- Pushes one lever of a miniature air gripper. Datum: the floor of its cylinder, measured outward.
- Cylinder: 9 H8, hard-anodised aluminium. Its wall is whole for 6 mm; beyond that a slot opens it.
- Air: up to 8 bar, through a 2 mm hole in the floor, centred 2.5 off the axis. The piston rests on this floor when vented.
- Seal: lip type, 6 x 9 x 2, lips toward the air. They must stay on whole wall.
- Lever: a nose of R3, 4 wide, waits at 5.42 and is pushed out by 3.06 with up to 51 N, a piston stroke of 3.08. At that end the lever leans 14°, and 4.47 mm below the axis it passes only 0.03 mm outside the plane of the piston's face.
- It should go in at any angle round its axis.
- 4,000 a year, for 2 million cycles.

A piston that may sit at any angle can be a plain turned slug. Free-cutting brass C360 suits the lathe, and nickel plating gives it a hard skin against the anodised bore.

It is 5.4 long, which leaves 0.02 to the waiting lever, and 8.94 in diameter, 0.06 under the bore.

The seal's groove is 2.2 wide and starts 0.8 behind the crown. With the seal against the groove's outer side, its lips lie 1.0 from the crown. At full stroke they are 4.1 from the floor, well inside the 6 mm of whole wall.

A dish in the crown, 7 mm across and 0.1 deep, spans the air hole, so pressure spreads as soon as the valve opens.

The outer face has a 0.4 bevel. Without it, its lower edge would have only 0.03 mm to the leaning lever; with it, the gap is about 0.13 mm.

The part in build123d (millimetres):

```python
"""Piston."""

from build123d import *

RIM = 0.2  # small chamfer round the crown
BODY_D = 30
BORE_D = 9  # four radial cylinders, H8
BORE_FLOOR = 4.9  # from the gripper's central axis; the piston's inner stop
PISTON_DOWN = 4.7  # its outer face lies this deep in the open bore
PISTON_PLAY = 0.06  # on the diameter, with room for the anodising
PISTON_BEVEL = 0.4  # round the outer face, clear of the lever as it leans out
CROWN_LAND = 0.8
CROWN_DISH_D = 7  # lets the air onto the crown at the inner stop
CROWN_DISH = 0.1
GROOVE_W = 2.2
SEAL_BORE = 6
BODY_R = BODY_D / 2
PISTON_D = BORE_D - PISTON_PLAY
PISTON_L = BODY_R - PISTON_DOWN - BORE_FLOOR
ON_BASE = (Align.CENTER, Align.CENTER, Align.MIN)

with BuildPart() as piston:
    Cylinder(PISTON_D / 2, PISTON_L, align=ON_BASE)
    chamfer(piston.edges().sort_by(Axis.Z)[0], RIM)
    chamfer(piston.edges().sort_by(Axis.Z)[-1], PISTON_BEVEL)
    with BuildSketch(Plane.XY.offset(CROWN_LAND)):
        Circle(BORE_D / 2)
        Circle(SEAL_BORE / 2, mode=Mode.SUBTRACT)
    extrude(amount=GROOVE_W, mode=Mode.SUBTRACT)
    Cylinder(CROWN_DISH_D / 2, CROWN_DISH, align=ON_BASE, mode=Mode.SUBTRACT)

result = piston.part
```
